Please design the block that carries a planetary gearbox on top of a gear housing. Datum: the pinion's axis on the housing's lid; x points to the ring gear, 138 mm away.

The gearbox has a 90 mm spigot and six M5 screws on a 109 circle, at 45, 90, 135, 225, 270 and 315 degrees. Its output, 63 across, hangs 30 mm below its flange and must stay above the lid while the drive is slid in sideways.

The housing offers M6 threads at x 39 and -46, y ±56. Its arm is 128 wide and ends at x -60, with a rear corner of radius 16. A fixed flange stands at x 61. Round the datum the lid has a 106 mm hole for the pinion, which the block must cover. The centre distance must adjust by at least 0.5 mm each way to set backlash.

Tooth force 1.2 kN, torque 57 N m. The grease space below needs a G1/8 breather at the back. The front gets two M4 threads, 9 mm deep, at x -54 and 32, 16 mm above the lid. 150 a year.

The output hangs 30 mm down, so the block is 34 mm high and keeps it 4 mm above the lid. The pinion can then wait underneath while the drive slides over it.

Adjustment comes from the screw holes: 7.5 mm for M6 lets the block move 0.75 mm each way. At 20 degree teeth that changes the backlash by 0.73 x 0.75 = 0.55 mm. Friction then has to hold the setting. Four M6 at about 9 kN and a friction of 0.12 hold 4.3 kN. The tooth force takes 1.2 kN, and 57 N m at some 70 mm another 0.8.

The outline follows the arm and stops at x 56, clear of the fixed flange. There it overlaps the edge of the lid's hole by 3 mm, and by 2.25 at the end of the adjustment. Beside the 90 mm bore there remain 11 mm on that side and 15 on the other. It is milled from 6061 plate, the underside first. On that face it then lies while top, bore and upright holes are cut in one set-up, so the top is parallel to the lid and the gearbox stands square. The threads in front and back are cut afterwards, from the sides. The breather's 5 mm drilling opens into the bore.

CAD program (OpenSCAD, mm):

```openscad
// Adapter block. The origin is on the ring gear's axis, level with the top of the lid;
// the pinion's axis, the brief's datum, is at x = SERVO_X = -138. y points to the back.

$fn = 96;
eps = 0.01;

// threads: [size, pitch, core, depth of blind threads]
M4 = [4, 0.7, 3.3, 9];
M5 = [5, 0.8, 4.2, 12];
G18 = [9.73, 0.907, 8.8, 8.5];  // pipe thread G1/8

MODULE = 2;
RING_TEETH = 88;
PINION_TEETH = 50;
SERVO_X = -MODULE * (RING_TEETH + PINION_TEETH) / 2;
ARM_END = -198;
ARM_W = 128;
ARM_CORNER = 16;
AIR_D = 5;
BREATHER_AT = [SERVO_X, 10];
ADAPTER_H = 34;
ADAPTER_END = -82;
ADAPTER_HOLE = 7.5;
ADAPTER_SCREWS = [for (x = [-99, -184], y = [-56, 56]) [x, y]];
ADAPTER_TAPS = [[-192, 16], [-106, 16]];
REDUCER_SPIGOT = 90;
REDUCER_SCREWS = [for (a = [45, 90, 135, 225, 270, 315]) 54.5 * [cos(a), sin(a)]];

// Holes go down from z = 0.
module hole(d, depth) {
    translate([0, 0, -depth])
        cylinder(d = d, h = depth + eps);
}

module tapped(thread) {
    hole(thread[0], thread[3]);
    hole(thread[2], thread[3] + 3 * thread[1]);
}

module arm_back(x, z) {
    translate([x, ARM_W / 2, z])
        rotate([-90, 0, 0])
            children();
}

module adapter_outline() {
    length = ADAPTER_END - ARM_END;
    hull() {
        translate([ARM_END, -ARM_W / 2])
            square([length, ARM_W - ARM_CORNER]);
        translate([ARM_END + ARM_CORNER, -ARM_W / 2])
            square([length - ARM_CORNER, ARM_W]);
        translate([ARM_END + ARM_CORNER, ARM_W / 2 - ARM_CORNER])
            circle(ARM_CORNER);
    }
}

difference() {
    linear_extrude(ADAPTER_H)
        adapter_outline();

    translate([SERVO_X, 0, ADAPTER_H])
        hole(REDUCER_SPIGOT, ADAPTER_H + eps, $fn = 192);

    for (p = ADAPTER_SCREWS)
        translate([p[0], p[1], ADAPTER_H])
            hole(ADAPTER_HOLE, ADAPTER_H + eps);

    for (p = REDUCER_SCREWS)
        translate([SERVO_X + p[0], p[1], ADAPTER_H])
            tapped(M5);

    for (p = ADAPTER_TAPS)
        translate([p[0], -ARM_W / 2, p[1]])
            rotate([90, 0, 0])
                tapped(M4);

    arm_back(BREATHER_AT[0], BREATHER_AT[1]) {
        tapped(G18);
        hole(AIR_D, ARM_W / 2);
    }
}
```
